Half of the housing of a drone's small camera, which hangs between two cheeks and is tilted by hand. Two identical pieces make a housing. Datum: z along the tilt axis with the joint at z = 0, x forward through the lens; mm.

- Camera: 8.4 × 8.4, from x = −1 to 2; lens 6.5 across, to x = 7. Its cable, 0.8 thick, leaves the back 3.2 off the axis, at 45° up and back.
- Cheek face at z = 8.47, with a seat 3.1 across as far as z = 13.8. It is round below and open above, so that the glued housing can be laid in; the drone's top shell then holds it down.
- An O-ring, 3 × 1, between housing and cheek must be squeezed by a fifth to hold the angle.
- Tilt: level to 90° down. Behind the axis the cheek has a floor 1.55 below it, from 2.7 to 4.7 back and as far as z = 9.8; ahead there is a wall at 1.55. These can end the travel.
- Clear swing radius: 9.5.
- Fingers push it; it may be hit in a fall.
- 400,000 a year.

With the joint through the lens axis, each half can be the same ABS moulding: a peg on one side of the centre and a hole on the other, so that two pieces turned face to face locate each other. They are then glued.

The O-ring has 1 mm of cord and needs 0.8 mm of room, so the half ends at 8.47 − 0.8 = 7.67 mm. A 3 mm stub, 5.9 long, carries the ring and turns in the cheek's seat.

A small lug beside the stub, 3.1 to 4.1 mm behind the axis, enters the cheek. It rests on the floor when the camera is level and meets the front wall at 90° down. No other stop is needed.

The box is 13 × 12 mm with 3.2 mm corners, so it turns within a radius of about 7.5 mm. Ribs inside and the lens opening hold the camera on all sides. The lens opening is cut half from each piece, and both have a notch on either side for the cable, so either can be the left one.

CAD program (CadQuery, mm):

```python
"""Camera case. One of two like halves: the peg of each enters the hole of the other."""

import math
import cadquery as cq

WALL = 1.0
DRAFT = 0.6
PLAY = 0.15  # between mouldings that slide on each other
FRONT_Z = 33.5
CAMERA_Z = 24.5
HEEL_T = 1.1
SHELF_TOP = FRONT_Z - HEEL_T - PLAY
SHELF = SHELF_TOP - WALL
JAW = [(-63, 39.3), (-45, 39.3), (-30, SHELF), (-8, SHELF)]  # underside of the drone's nose, from which the cheeks hang: y, z in the drone's own frame, z up
CHEEK_IN = 8.3
LAMP_Z = JAW[0][1] + WALL
RING_GAP = 0.8
CHEEK_FACE = CHEEK_IN + (LAMP_Z - CAMERA_Z) * math.tan(math.radians(DRAFT))
CASE_L, CASE_H, CASE_R, CASE_W, STUB_D, STUB_L = 13, 12, 3.2, CHEEK_FACE - RING_GAP, 3, 5.9
SEAT_D = STUB_D + 0.1
STOP_IN = 3.1
STOP_OUT = 4.1
MODULE_W = 8.4
MODULE_BACK = -1
MODULE_FRONT = 2
LENS_D = 6.5
OUTLET = (MODULE_BACK, 3.2)  # the cable leaves the module here, rising backward at 45 degrees


def tan(degrees):
    return math.tan(math.radians(degrees))


def block(x0, x1, y0, y1, z0, z1):
    """A straight block between two corners."""
    center = ((x0 + x1) / 2, (y0 + y1) / 2, z0)
    return cq.Workplane("XY", origin=center).rect(abs(x1 - x0), abs(y1 - y0)).extrude(z1 - z0)


def rib(x0, x1, y0, y1, z0, z1):
    """A block that has its outline at z0 and widens toward z1."""
    length, width, height = abs(x1 - x0), abs(y1 - y0), z1 - z0
    growth = 2 * height * tan(DRAFT)
    return (
        cq.Workplane("XY", origin=((x0 + x1) / 2, (y0 + y1) / 2, z0))
        .rect(length, width)
        .workplane(offset=height)
        .rect(length + growth, width + growth)
        .loft(ruled=True)
    )


def case_plan(inset=0):
    return (
        cq.Sketch()
        .rect(CASE_L - 2 * inset, CASE_H - 2 * inset)
        .vertices()
        .fillet(CASE_R - inset)
    )


def cable_notch(way):
    return block(OUTLET[0] - 3.5, OUTLET[0] - 0.8, way * (OUTLET[1] + 0.5), way * CASE_H, 0, 0.6)


case = (
    cq.Workplane("XY")
    .placeSketch(case_plan())
    .extrude(CASE_W, taper=1)
    .faces(">Z")
    .edges()
    .fillet(1)
)
cavity = (
    cq.Workplane("XY")
    .placeSketch(case_plan(WALL + 0.1))
    .extrude(CASE_W - WALL - 0.1, taper=1)
)
stub = cq.Workplane("XY", origin=(0, 0, CASE_W)).circle(STUB_D / 2).extrude(STUB_L, taper=0.5)
case = case.cut(cavity).union(stub)

case = case.union(block(-STOP_OUT, -STOP_IN, -SEAT_D / 2, SEAT_D / 2, CASE_W, CHEEK_IN + WALL))  # the lug that ends the tilt
case = case.union(rib(MODULE_BACK - 2.6, MODULE_BACK - 0.15, -2.4, 2.4, 0, CASE_W - WALL / 2))
case = case.union(
    rib(MODULE_FRONT + 0.1, MODULE_FRONT + 1.25, -CASE_H / 2 + 0.6, CASE_H / 2 - 0.6, LENS_D / 2 + 0.1, CASE_W - WALL / 2)
)

peg = cq.Workplane("XY", origin=(MODULE_BACK - 1.4, 1.1, 0)).circle(1.1 / 2).extrude(-1.5)
peg_hole = cq.Workplane("XY", origin=(MODULE_BACK - 1.4, -1.1, 0)).circle(1.15 / 2).extrude(3)
lens_opening = cq.Workplane("YZ", origin=(MODULE_FRONT + 2, 0, 0)).circle((LENS_D + 0.1) / 2).extrude(5)
case = case.union(peg).cut(peg_hole).cut(lens_opening)

for way in (1, -1):
    case = case.union(
        rib(0, 1.1, way * (MODULE_W / 2 + 0.08), way * (CASE_H - WALL) / 2, 0, CASE_W - WALL / 2)
    )
    case = case.cut(cable_notch(way))

result = case
```
